- Moving body of a laser robot's vertical axis. It slides through a standing carriage. 100 a year; the same section also serves 200 longer bodies.
- Datum: middle of the back face; y across, z forward.
- Two 6 mm hardened rods, held full length at y ±16.5, z 29. Rollers 17 across and 8 wide run on them, centred at y ±27.
- End blocks: four M4 screws at y ±7.5, z 17.5 and 25.5, entering 10 mm.
- Belt 20 wide: working run at z 33.4 to 35.8, return run at z 10.2 to 12.6. Its holders, 23 wide, reach down to z 29.9.
- Drop-in switches in both sides at z 13: 5.2 wide, 6 deep. Cable clip for a 6 mm slot in the back.
- Room: y ±20.5, z -1 to 38.
- Travel at least 90, with a carriage 90 long and a 7.5 buffer at each end. Length in whole 3 mm belt pitches.
- Load: 135 N along the travel, at z 79.

The section has to hold rods, belt, switches and screws along its whole length, so I extrude it in 6063-T6 and saw it off; 300 lengths a year share the die.

It is 40 x 37 mm. Each rod lies in a groove that wraps past its middle, with lips rolled tight onto it, so no screws are needed. The program draws the groove as rolled, 5.96 mm across; the die must make it 6.15 mm, so that the 6 mm rod slides in from the end before the lips are rolled. The rod stands 1.7 mm out of a recess in the flank, and the roller's rim clears that recess by 0.7 mm.

The working run and its holders lie in an open channel 23.8 mm wide with its floor at z 29.2. The return run passes through a closed channel of 23 x 4.4 mm, whose walls tie the two sides together. Side slots take the switches and a slot in the back takes the clip. Four 3.3 mm ports come with the extrusion, and are tapped M4, 12 mm deep at each end.

At 204 mm, or 68 pitches, the travel is 204 - 90 - 15 = 99 mm.

The part in build123d (millimetres):

```python
"""Z profile."""

from functools import cache
from build123d import *

LENGTH = {"Y": 384, "X": 363, "Z": 204}  # profiles, a whole number of belt teeth
PROFILE_W, PROFILE_H = 40, 37
CHANNEL_W, CHANNEL_FLOOR, GUTTER_W, GUTTER_FLOOR = 23.8, 29.2, 7.8, 27.2
RETURN_W, RETURN_LOW, RETURN_HIGH = 23, 9.3, 13.7  # way of the belt's return run
BACK_SLOT_W, BACK_LIP, BACK_DEEP, BACK_ROOM = 6.2, 2.2, 7.8, 11.2  # slot 6
SIDE_SLOT_Z, SIDE_SLOT_W, SIDE_LIP, SIDE_DEEP, SIDE_ROOM = 13, 5.2, 1.8, 6, 9
ROD_D = 6
ROD_Y = 16.5
ROD_Z = 29
ROD_GRIP = 0.04  # the groove is drawn as rolled onto the rod; it is extruded 6.15 across
RECESS_Y, RECESS_H = 17.8, 9.4
PORTS = [(y, z) for y in (-7.5, 7.5) for z in (17.5, 25.5)]  # M4 screw ports
PORT_THREAD = 12
PITCH_OF = {3: 0.5, 4: 0.7, 5: 0.8, 6: 1, 8: 1.25}
DOWN = (Align.CENTER, Align.CENTER, Align.MAX)


def facing(origin, normal, x_dir=None):
    return Location(Plane(origin=origin, x_dir=x_dir, z_dir=normal))


def both_sides(half):
    return half + [(-x, *rest) for x, *rest in reversed(half)]


def outline(corners):
    """A face through corners (x, y) or (x, y, radius)."""
    with BuildSketch() as face:
        with BuildLine():
            Polyline(*[c[:2] for c in corners], close=True)
        make_face()
        for x, y, radius in (c for c in corners if len(c) > 2):
            fillet(face.vertices().sort_by_distance((x, y, 0))[0], radius)
    return face.sketch


def bore(d, depth, lead_in=0):
    Cylinder(d / 2, depth, align=DOWN, mode=Mode.SUBTRACT)
    if lead_in:
        Cone(d / 2, d / 2 + lead_in, lead_in, align=DOWN, mode=Mode.SUBTRACT)


def tapped(d, thread, drilled=0, pitch=None):
    bore(d, thread)
    if drilled:
        bore(d - (pitch or PITCH_OF[d]), drilled)


@cache
def profile_section(groove):
    side = PROFILE_W / 2
    lip, slot, room = side - SIDE_LIP, SIDE_SLOT_W / 2, SIDE_ROOM / 2
    rim = outline(both_sides([
        (BACK_ROOM / 2, BACK_DEEP, 1), (BACK_ROOM / 2, BACK_LIP), (BACK_SLOT_W / 2, BACK_LIP), (BACK_SLOT_W / 2, 0), (side, 0, 1),
        (side, SIDE_SLOT_Z - slot), (lip, SIDE_SLOT_Z - slot), (lip, SIDE_SLOT_Z - room), (side - SIDE_DEEP, SIDE_SLOT_Z - room, 1),
        (side - SIDE_DEEP, SIDE_SLOT_Z + room, 1), (lip, SIDE_SLOT_Z + room), (lip, SIDE_SLOT_Z + slot), (side, SIDE_SLOT_Z + slot),
        (side, ROD_Z - RECESS_H / 2, 0.5), (RECESS_Y, ROD_Z - RECESS_H / 2), (RECESS_Y, ROD_Z + RECESS_H / 2), (side, ROD_Z + RECESS_H / 2, 0.5),
        (side, PROFILE_H, 1), (CHANNEL_W / 2, PROFILE_H, 0.5), (CHANNEL_W / 2, CHANNEL_FLOOR, 0.5), (GUTTER_W / 2, CHANNEL_FLOOR, 0.5), (GUTTER_W / 2, GUTTER_FLOOR, 0.5)]))
    with BuildSketch() as section:
        add(rim)
        with Locations((-ROD_Y, ROD_Z), (ROD_Y, ROD_Z)):
            Circle(groove / 2, mode=Mode.SUBTRACT)
        with Locations((0, (RETURN_LOW + RETURN_HIGH) / 2)):
            RectangleRounded(RETURN_W, RETURN_HIGH - RETURN_LOW, 1, mode=Mode.SUBTRACT)
        with Locations((0, 20.4)):  # voids
            RectangleRounded(7, 9.6, 1.5, mode=Mode.SUBTRACT)
        with Locations((-12.8, 4.3), (12.8, 4.3)):
            RectangleRounded(10.4, 4.6, 1, mode=Mode.SUBTRACT)
        with Locations(*PORTS):
            Circle((4 - PITCH_OF[4]) / 2, mode=Mode.SUBTRACT)
    return section.sketch


@cache
def module_profile(length, groove=ROD_D - ROD_GRIP):
    with BuildPart() as profile:
        extrude(Plane.YZ * profile_section(groove), amount=length / 2, both=True)
        with Locations(*[facing((end * length / 2, y, z), (end, 0, 0)) for end in (-1, 1) for y, z in PORTS]):
            tapped(4, PORT_THREAD)
    return profile.part


result = module_profile(LENGTH['Z'])
```
